The upper half of one phase's 10 kV winding, to be cast in resin. Datum: the coil's centre, with z = 0 at its mid-height; terminals toward -y.

- 546 turns from the line end to the end at mid-height, with further take-offs at 520 and 494 turns; 9.6 V a turn.
- Up to 15.5 A. The line end sees 75 kV impulses.
- Bed: an oval of radius 155 about centres at y = ±60. The radius may grow to 176.
- Spacers on the bed leave four slots 46.5 high, 6 apart; the lowest begins at z = 8.
- The line end goes to a socket at x = 0, y = -248, z = 146. The take-offs go to sockets at x = -25, y = -255: 546 turns at z = 62.5, 520 at 12.5, 494 at -37.5. All sockets are 4.5 wide and 5 deep.
- Wound clockwise, seen from the line end.
- 900 a year.

I wind enamelled copper strip, 3.15 x 1.5, which carries 15.5 A at 3.3 A/mm². A slot takes 13 turns a layer: the helix needs 14 strip heights, 45.8 of the 46.5.

Four sections share the voltage. The three near mid-height have 11 layers with 0.25 of insulation between them. The one at the line end has 9 layers with 0.7, as impulses strike there first. That makes 42 layers, 546 turns, and each build stays within 20.5.

Every section starts at the bore and has an odd number of layers, so it ends outside, on the face toward the next. The strip then crosses in the 6 mm gap to the next section's bore.

Two layers are 26 turns, exactly one step. So the take-offs leave the lowest section's face at layers 11, 9 and 7. There the strip is folded out double, sleeved in glass and led to its socket. No joint lies in the pack; brazing happens only at the sockets.

The model, in CadQuery:

```python
"""Upper HV winding."""

from math import atan2, degrees, sqrt
import cadquery as cq

TAP_TURNS = 26
HV_STRIP = (3.15, 1.5)
OVAL = 60
BOSS_Y = 270
SECTION_GAP, BREAK_GAP, SECTION_IN, SECTION_OUT = 6, 16, 155, 175.5
SECTION_H = 46.5  # a layer is a helix, one strip higher than its turns: 14 x 3.27, and 0.7 of play
LAYER_TURNS, ENAMEL = 13, 0.12
SECTIONS = [(11, 0.25), (11, 0.25), (11, 0.25), (9, 0.7)]  # from the break to the line end: layers, and the DMD between them
SECTION_Z = [BREAK_GAP / 2 + k * (SECTION_H + SECTION_GAP) for k in range(len(SECTIONS))]
LAYER_T = HV_STRIP[1] + ENAMEL
TAIL_D = 5.5
TAIL_BARE_D = 4.4
TAIL_BEND = 4
LEAD_SOCKET = 5
TAIL_PITCH, TERMINAL_RUN_Y, TAP_RUN_Y = 14, 243.5, 247  # the tails' spacing, and where they run in the boss
TERMINAL_Z, TERMINAL_CONE = 146, (51, 49, 12)  # foot, top, height
TAP_PITCH, TAP_CONE = 50, (31, 24, 16)
TAPS = [((-1) ** (k + 1) * TAP_PITCH / 2, (2.5 - k) * TAP_PITCH / 2) for k in range(6)]  # the left column taps the upper half winding
PROUD = 1  # inserts stand out of the resin
TERMINAL_Y, TAP_Y = BOSS_Y + TERMINAL_CONE[2] + PROUD, BOSS_Y + TAP_CONE[2] + PROUD
TERMINAL_INSERT, TAP_INSERT = (10, 22, 35, 22), (8, 16, 32, 15)  # thread, diameter, length, thread depth


def oval(r):
    """A coil's outline"""
    return cq.Workplane("XY").slot2D(2 * (OVAL + r), 2 * r, 90)


FIRST_LAYER_R, LAST_LAYER_R = SECTION_IN + LAYER_T / 2, SECTION_OUT - LAYER_T / 2
TAP_STEP_R = TAP_TURNS // LAYER_TURNS * (LAYER_T + SECTIONS[0][1])
TAP_EXITS = [(TAPS[2][0] + (k - 1) * TAIL_PITCH, LAST_LAYER_R - k * TAP_STEP_R) for k in range(3)]  # x, radius
LINE_EXIT = (TAPS[2][0], FIRST_LAYER_R)


def hv_sections():
    """In each gap the strip crosses from the outside of one section to the bore of the next"""
    t, middle = HV_STRIP[1] / 2, SECTION_GAP / 2
    first, last = -OVAL - FIRST_LAYER_R, -OVAL - LAST_LAYER_R
    edges = [[(first + s * t, -SECTION_GAP), (first + s * t, s * t - middle), (last + s * t, s * t - middle), (last + s * t, 0)][::s] for s in (1, -1)]
    section = oval(SECTION_OUT).extrude(SECTION_H).cut(oval(SECTION_IN).extrude(SECTION_H))
    crossing = cq.Workplane("YZ").polyline(edges[0] + edges[1]).close().extrude(HV_STRIP[0] / 2, both=True)
    part = section.translate((0, 0, SECTION_Z[0]))
    for z in SECTION_Z[1:]:
        part = part.union(crossing.translate((0, 0, z))).union(section.translate((0, 0, z)))
    return part


def tail(x, r, face_z, way, run_y, back):
    """It leaves a section's face along way, at (x, radius r), and runs clear of the layers to an insert's back. The doubled strip is drawn round"""
    y, z = -OVAL - sqrt(r * r - x * x), face_z + way * BREAK_GAP / 2
    start = (x, y, z)
    corners = [cq.Vector(*p) for p in (start, (x, -run_y, z), (back[0], -run_y, back[2]), back)]
    path = cq.Wire.makePolygon(corners).fillet(TAIL_BEND)
    strip = (
        cq.Workplane("XY")
        .box(*HV_STRIP, BREAK_GAP / 2)
        .rotate((0, 0, 0), (0, 0, 1), degrees(atan2(x, -y - OVAL)))
        .translate((x, y, (face_z + z) / 2))
    )
    bare_end = cq.Workplane("XZ", origin=back).circle(TAIL_BARE_D / 2).extrude(LEAD_SOCKET)
    return cq.Workplane("XZ", origin=start).circle(TAIL_D / 2).sweep(path).union(strip).union(bare_end)


def hv_half(taps):
    """Half a winding with its break at z = 0; taps (x, z) take its end and its two steps"""
    part = hv_sections().union(
        tail(*LINE_EXIT, SECTION_Z[-1] + SECTION_H, 1, TERMINAL_RUN_Y, (0, TERMINAL_INSERT[2] - TERMINAL_Y, TERMINAL_Z))
    )
    for place, (x, z) in zip(TAP_EXITS, taps):
        part = part.union(tail(*place, SECTION_Z[0], -1, TAP_RUN_Y, (x, TAP_INSERT[2] - TAP_Y, z)))
    return part


def make_upper_hv_winding():
    return hv_half(TAPS[::2])


result = make_upper_hv_winding()
```
